A spiral strip behind a barometer's dial winds and unwinds with temperature or humidity, and this part carries its turn to a hand in front. Take the dial's front face as zero. A fixed bush, bored 1.6 mm, runs from +1.0 to -2.4 mm; its rear end is 3.4 mm across. The polyamide hand has a 1.0 mm bore, 1.8 mm deep, and its underside belongs at +1.2 mm. The spiral is 2.5 mm wide and 0.15 mm thick and lies from -6.0 to -3.5 mm. Its inner end is a straight tab across the axis, and its first turn has a radius of 2.6 mm. A setting bar crosses behind at -7.0 mm. The part swings through 270 degrees with very little torque, in damp salt air. Two go in each instrument, 6,000 a year.

Friction is the enemy here, so the arbor runs on a thin shaft: 1.5 mm in the 1.6 mm bush. It is turned in one holding from C360 brass, which cuts cleanly at this size and doesn't rust.

Behind the bush is a head 4 mm across. It is wider than the bush's rear end, so it stops the arbor from moving forward, with 0.1 mm of play. It also fits inside the spiral's first turn. A slot 0.4 mm wide and 2.7 mm deep, cut from the rear, takes the tab with room for glue and leaves 1 mm of solid head. The head ends 0.8 mm short of the setting bar.

In front, the shaft's shoulder sets the hand 0.2 mm clear of the bush. The tip is 1.1 mm thick for the hand's 1.0 mm bore, with ten knurled grooves that bite into the plastic and a 0.1 mm chamfer to start it.

The model, in FreeCAD:

```python
"""Coil arbor.

Z = 0 is the front face of the head, 2.5 mm behind the dial's front face; +Z points to the hand.
DIAL_Z and SMALL_Z are measured from the back of the case.
"""

import FreeCAD as App
import Part
from FreeCAD import Vector

SPREAD_H = 0.4
DIAL_Z = 30
DIAL_T = 0.8
SMALL_Z = 31.2
SMALL_BOSS_H = 1.8
LEAD_IN, END_PLAY = 0.1, 0.1  # the tip's chamfer, and the gap between head and bush
ARBOR_TIP_D, ARBOR_TEETH, ARBOR_KNURL = 1.1, 10, 0.1  # a knurl bites into each small hand
CUP_T = 0.5
WASHER_GAP = 0.7
ARBOR_D, ARBOR_HEAD_D, ARBOR_HEAD_H, ARBOR_SLOT_W, ARBOR_SLOT_H = 1.5, 4, 3.7, 0.4, 2.7
BUSH_GRIP = DIAL_T + WASHER_GAP + CUP_T
ARBOR_Z = DIAL_Z - BUSH_GRIP - SPREAD_H - END_PLAY

shaft_h = SMALL_Z - ARBOR_Z
tip_r = ARBOR_TIP_D / 2
cone_z = shaft_h + SMALL_BOSS_H - LEAD_IN

groove = Part.Face(
    Part.makePolygon(
        [
            Vector(tip_r + ARBOR_KNURL, 0, shaft_h),
            Vector(tip_r, ARBOR_KNURL, shaft_h),
            Vector(tip_r - ARBOR_KNURL, 0, shaft_h),
            Vector(tip_r, -ARBOR_KNURL, shaft_h),
            Vector(tip_r + ARBOR_KNURL, 0, shaft_h),
        ]
    )
).extrude(Vector(0, 0, SMALL_BOSS_H))
knurl = [
    groove.rotated(Vector(0, 0, 0), Vector(0, 0, 1), i * 360 / ARBOR_TEETH)
    for i in range(ARBOR_TEETH)
]
slot = Part.makeBox(
    2 * ARBOR_HEAD_D,
    ARBOR_SLOT_W,
    ARBOR_SLOT_H,
    Vector(-ARBOR_HEAD_D, -ARBOR_SLOT_W / 2, -ARBOR_HEAD_H),
)

head = Part.makeCylinder(ARBOR_HEAD_D / 2, ARBOR_HEAD_H, Vector(0, 0, -ARBOR_HEAD_H))
shaft = Part.makeCylinder(ARBOR_D / 2, shaft_h)
tip = Part.makeCylinder(tip_r, cone_z)
lead_in = Part.makeCone(tip_r, tip_r - LEAD_IN, LEAD_IN, Vector(0, 0, cone_z))

arbor = head.multiFuse([shaft, tip, lead_in]).removeSplitter()
arbor = arbor.cut(knurl).cut(slot)

result = arbor
Part.show(result)
```
